- Turns a gear sector's swing into the downward stroke of two pressing jaws. One runs at each side of the wringer, as mirror images.
- Datum: the line of the jaws' pins and the channel's centreline, rack at the top of its travel; depth from the gears' middle plane.
- Sector: module 4, 20°, pitch radius 44 mm, face 17 mm, centre 59 mm to one side and 39.5 mm up. Ten teeth, their middle 59° above level at the top.
- Jaw pins: 10 mm, one each side, moving between 51 and 30 mm from the centreline.
- Channel: 19.6 mm wide, 12.5 mm deep inward; guide ribs equally far apart from 9 mm outward, lid at 13.3 mm.
- Stops: 144 mm above and 100 mm below the datum. Stroke 90 mm.
- Return spring: 22 mm from the centreline, opposite the sector, anchored 147 mm up.
- Loads: 586 N at the teeth, 293 N per pin.
- Wet; 60,000 a year.

Teeth, slideway and pin slots in one piece suit a moulding in 30 % glass-filled nylon. Both faces are alike about the middle plane, so one piece serves left and right.

The spine is 19 mm wide and 24 mm thick, and runs up to 144 mm, where it meets the upper stop. Its thicker back and front run in the channel and between the guide ribs. They take the teeth's sideways push, 586 × tan 20° = 213 N.

The cross arm is 127 mm long, 25 mm high and 17 mm thick. Its underside, 10 mm below the pins, lands on the lower stop after 90 mm. Two level slots, 10.3 mm wide, carry the pins down while leaving them free to move in and out, with 1 mm to spare at their inner ends and 5 mm at the outer.

Pockets leave a 3 mm web with ribs round it, and each tooth is cored, to keep the walls even. A 5 mm eye beside the spine takes the spring.

The model, in FreeCAD:

```python
"""Rack. The same on both faces, so that one piece serves both sides. X runs from the channel's centreline toward the sector, Y up from the arm's slots, Z from the middle plane. In names, _Y means across and _Z means up."""

import math
import FreeCAD as App
import Part
from FreeCAD import Vector

DRAFT, SEAT_DRAFT = 1, 0.6
PLAY = 0.3  # a side in channels; across in slots
ANCHOR_Y = -22
JAW_NOSE = 20.5
NOTCH_DEPTH = 6.5
PIN_Y = 51
PIN_Z = 156
PIN_D = 10
NECK = 32  # between the notches of the closed jaws, for mop handles of 22 to 29
TRACK_Y = NECK / 2 + JAW_NOSE - NOTCH_DEPTH
MODULE, TEETH, SECTOR_TEETH, PRESSURE, BACKLASH = 4, 22, 10, 20, 0.5
FACE = 17
WEB = 4
FLANGE = 3.2
SPOKE = 2.4
TOOTH_CORE = 3
STROKE = 90
SPINE_W, SPINE_T, SPINE_H, RACK_WEB, ARM, ARM_UNDER, ARM_OVER, EYE_Z, EYE_D = 19, 24, 144, 3, 63.5, 10, 15, 19, 5
PITCH_R = MODULE * TEETH / 2
SWING = math.degrees(STROKE / PITCH_R)
SECTOR_ANGLE = 180 - round(SWING / 2)  # from +X: at half stroke the sector faces its rack
SHAFT_Y = 59
SHAFT_Z = 195.5
CREASE = 0.005  # radius at the foot of the inner corners, which widen with the draft


def slope(angle):
    return math.tan(math.radians(angle))


def rounded(corners, z, inset=0):
    """A wire through corners (u, v, radius), counterclockwise, moved inward by inset."""
    points = [Vector(u, v, z) for u, v, _ in corners]
    bends = []
    for i, (_, _, radius) in enumerate(corners):
        a = (points[i] - points[i - 1]).normalize()
        b = (points[(i + 1) % len(points)] - points[i]).normalize()
        turn, along = a.x * b.y - a.y * b.x, a.dot(b)
        corner = points[i] + Vector(-a.y - b.y, a.x + b.x, 0) * (inset / (1 + along))
        if radius:
            radius += -inset if turn > 0 else inset
            reach = radius * abs(turn) / (1 + along)
            middle = corner + (b - a).normalize() * (math.hypot(radius, reach) - radius)
            bends.append((corner - a * reach, middle, corner + b * reach))
        else:
            bends.append((corner, None, corner))
    edges = []
    for i, (start, middle, end) in enumerate(bends):
        if middle is not None:
            edges.append(Part.Arc(start, middle, end).toShape())
        edges.append(Part.LineSegment(end, bends[(i + 1) % len(bends)][0]).toShape())
    return Part.Wire(edges)


def rectangle(x, y, width, height, radius=0):
    """Corners of a rectangle centred on (x, y)."""
    u, v = width / 2, height / 2
    return [(x - u, y - v, radius), (x + u, y - v, radius), (x + u, y + v, radius), (x - u, y + v, radius)]


def tapered(corners, z, height, taper):
    """A solid on corners (u, v, radius) that narrows upward, or widens if taper is negative."""
    return Part.makeLoft([rounded(corners, z), rounded(corners, z + height, height * slope(taper))], True, True)


def slot(a, b, radius):
    """A wire around the centres a and b."""
    d = (b - a).normalize() * radius
    n = Vector(-d.y, d.x, 0)
    return Part.Wire([
        Part.LineSegment(a - n, b - n).toShape(),
        Part.Arc(b - n, b + d, b + n).toShape(),
        Part.LineSegment(b + n, a + n).toShape(),
        Part.Arc(a + n, a - d, a - n).toShape(),
    ])


pitch, pitch_x, flank = math.pi * MODULE, SHAFT_Y - PITCH_R, slope(PRESSURE)
root_x, tip_x, half = pitch_x - 1.25 * MODULE, pitch_x + MODULE, (pitch - BACKLASH) / 4
gap = SHAFT_Z - PIN_Z + PITCH_R * math.radians(180 - SECTOR_ANGLE) - (SECTOR_TEETH - 1) / 2 * pitch  # of the sector's first tooth
teeth, slot_r = [gap + (k - 0.5) * pitch for k in range(SECTOR_TEETH)], (PIN_D + PLAY) / 2

# spine, cross arm and teeth
outline = [(-ARM, -ARM_UNDER, 6), (ARM, -ARM_UNDER, 6), (ARM, ARM_OVER, 8), (root_x, ARM_OVER, CREASE)]
for y in teeth:
    outline += [
        (root_x, y - half - 1.25 * MODULE * flank, 0.3 * MODULE),
        (tip_x, y + MODULE * flank - half, 0),
        (tip_x, y + half - MODULE * flank, 0),
        (root_x, y + half + 1.25 * MODULE * flank, 0.3 * MODULE),
    ]
outline += [(root_x, SPINE_H, 0), (-SPINE_W / 2, SPINE_H, 0), (-SPINE_W / 2, ARM_OVER, CREASE), (-ARM, ARM_OVER, 8)]
rack = tapered(outline, 0, FACE / 2, SEAT_DRAFT)
low, high = ARM_OVER - FLANGE + 0.6, SPINE_H - 0.1
rack = rack.fuse(
    tapered(rectangle(0, (low + high) / 2, SPINE_W - 0.2, high - low), FACE / 2, (SPINE_T - FACE) / 2, SEAT_DRAFT)
)

# eye for the spring
eye = Part.Face(
    slot(Vector(ANCHOR_Y, EYE_Z - FLANGE, 0), Vector(ANCHOR_Y, EYE_Z, 0), EYE_D / 2 + FLANGE)
).extrude(Vector(0, 0, WEB / 2))
eye = eye.cut(Part.makeCylinder(EYE_D / 2, WEB / 2, Vector(ANCHOR_Y, EYE_Z, 0)))
rack = rack.fuse(eye)

# slots for the drive pins
reach = (PIN_Y - TRACK_Y + 6) / 2
for x in (-(TRACK_Y + PIN_Y + 4) / 2, (TRACK_Y + PIN_Y + 4) / 2):
    lower = slot(Vector(x - reach, 0, 0), Vector(x + reach, 0, 0), slot_r)
    upper = slot(
        Vector(x - reach, 0, FACE / 2), Vector(x + reach, 0, FACE / 2), slot_r + FACE / 2 * slope(SEAT_DRAFT)
    )
    rack = rack.cut(Part.makeLoft([lower, upper], True, True))

# pockets down to the web
ribs = [ARM_OVER - SPOKE / 2, *(gap + k * pitch for k in (1, 3, 5, 7)), SPINE_H - SPOKE / 2 - 0.2]  # each behind a gap
middle, floor, chord, ceiling = TRACK_Y - slot_r - FLANGE - 1, FLANGE - ARM_UNDER, slot_r + FLANGE - 0.2, ARM_OVER - FLANGE + 0.2
side = [(middle + 4, floor, 0.6), (middle, -2.5, 6), (middle, chord, 8), (ARM - 4.2, chord - 0.8, 1), (ARM - 6, ceiling, 1)]
pockets = [side + [(-u, v, radius) for u, v, radius in reversed(side)]]
for low, high in zip(ribs, ribs[1:]):
    pockets.append(rectangle(-0.5, (low + high) / 2, SPINE_W - 2 * SPOKE - 1, high - low - SPOKE, 1))
for pocket in pockets:
    rack = rack.cut(tapered(pocket, RACK_WEB / 2, SPINE_T / 2, -DRAFT))
for y in teeth:
    rack = rack.cut(
        Part.makeCone(
            TOOTH_CORE / 2,
            TOOTH_CORE / 2 + SPINE_T / 2 * slope(DRAFT),
            SPINE_T / 2,
            Vector(root_x + TOOTH_CORE / 2, y, RACK_WEB / 2),
        )
    )

result = rack.fuse(rack.mirror(Vector(0, 0, 0), Vector(0, 0, 1))).removeSplitter()
Part.show(result)
```
